A child steers this toy buggy by turning a knob that stands on the tie rod and rolls along a toothed arc in the bumper. Heights are from the rod's upper face.

- Rod: 1.8 mm thick, bore 4.25 mm.
- Arc: internal teeth, module 0.5, 20 degrees, 94 on the full circle, from 0.2 to 3.0 mm up. Its centre lies 19.5 mm behind the knob's axis.
- Slot round the knob: 9.5 mm wide, its rim 3.9 mm up. Its ends stop the knob. Above it is open air.
- Under the rod a rubber ring, 4 x 1.5 mm, must be squeezed to 1.2 mm by a washer (2.7 x 6 x 0.5 mm) on a 2 x 6 tapping screw from below.

Small fingers must get a grip. Loads are 20 N straight down and a twist of 0.08 N m against the stop. Yearly need: 50,000.

The arc fixes the tooth count: a centre distance of 19.5 mm at module 0.5 is a difference of 78 teeth, so the knob has 94 - 78 = 16. Its tip diameter of 9 mm passes the 9.5 mm slot.

I run the teeth over the full height of 11.5 mm, so they are also the grip, with 7.6 mm above the slot's rim. The top edge is bevelled by 0.7 mm for the fingers. Acetal suits teeth and a spigot that run dry.

The 4 mm spigot is 3.0 mm long: 1.8 mm through the rod and 1.2 mm for the ring. The washer stops on its end, so the length sets the squeeze and not the screw's torque.

A 3.4 mm well, 8.5 mm deep, cores out the grip and leaves 1.7 mm of wall under the teeth. Its floor lies 0.5 mm above the screw's tip. The 1.6 mm pilot runs through into it.

CAD program (CadQuery, mm):

```python
"""Steering knob. A pinion that is long enough to grip; z = 0 bears on the tie rod."""

import math
import cadquery as cq

DRAFT = 1
EDGE_BREAK = 0.2
PILOT_D = 1.6
ROD_LOW = 21.3
ROD_TOP = 23.1
MODULE, PRESSURE, DEDENDUM, BACKLASH = 0.5, 20, 1.25, 0.1
KNOB_TEETH = 16
KNOB_TOP = 34.6
KNOB_WELL_D = 3.4
KNOB_WELL = 8.5
KNOB_EDGE = 0.7
KNOB_SPIGOT_D = 4
RING_GAP = 1.2


def polar(radius, angle):
    return radius * math.cos(angle), radius * math.sin(angle)


def half_tooth(teeth, module, radius, shift=0, backlash=BACKLASH / 2):
    """Half the angle that an involute tooth covers at a radius."""
    involute = lambda a: math.tan(a) - a
    pitch, pressure = module * teeth / 2, math.radians(PRESSURE)
    thickness = module * (math.pi / 2 + 2 * shift * math.tan(pressure)) - backlash
    return thickness / (2 * pitch) + involute(pressure) - involute(math.acos(min(pitch * math.cos(pressure) / radius, 1)))


def gear(teeth, module, tip=None, root=None, shift=0, backlash=BACKLASH / 2):
    """The outline of a spur gear with a tooth on +x."""
    pitch = module * teeth / 2
    tip, root = tip or pitch + module * (1 + shift), root or pitch - module * (DEDENDUM - shift)
    start = max(root, pitch * math.cos(math.radians(PRESSURE)))
    radii = (start, (start + tip) / 2, tip)

    def flank(side, n):
        return [polar(r, 2 * math.pi * n / teeth + side * half_tooth(teeth, module, r, shift, backlash)) for r in radii]

    shape = cq.Workplane("XY").moveTo(*flank(-1, 0)[0])
    for k in range(teeth):
        rising, falling, following = flank(-1, k), flank(1, k), flank(-1, k + 1)
        shape = (
            shape.threePointArc(rising[1], rising[2])
            .lineTo(*falling[2])
            .threePointArc(falling[1], falling[0])
        )
        if start > root:
            for x, y in (falling[0], following[0]):
                shape = shape.lineTo(x * root / start, y * root / start)
        shape = shape.lineTo(*following[0])
    return shape.close()


height, spigot = KNOB_TOP - ROD_TOP, ROD_TOP - ROD_LOW + RING_GAP
tip = MODULE * (KNOB_TEETH / 2 + 1)

edge = (
    cq.Workplane("XZ")
    .polyline([(tip - KNOB_EDGE, height), (tip + KNOB_EDGE, height - 2 * KNOB_EDGE), (tip + KNOB_EDGE, height)])
    .close()
    .revolve(360, (0, 0, 0), (0, 1, 0))
)

knob = (
    gear(KNOB_TEETH, MODULE)
    .extrude(height)
    .cut(edge)
    .union(cq.Workplane("XY", origin=(0, 0, -spigot)).circle(KNOB_SPIGOT_D / 2).extrude(spigot))
    .faces("<Z")
    .edges()
    .chamfer(EDGE_BREAK)
)
knob = (
    knob.faces(">Z")
    .workplane(origin=(0, 0, height))
    .circle(KNOB_WELL_D / 2)
    .cutBlind(-KNOB_WELL, taper=DRAFT)
)
knob = knob.cut(cq.Workplane("XY").circle(PILOT_D / 2).extrude(height, both=True))

result = knob
```
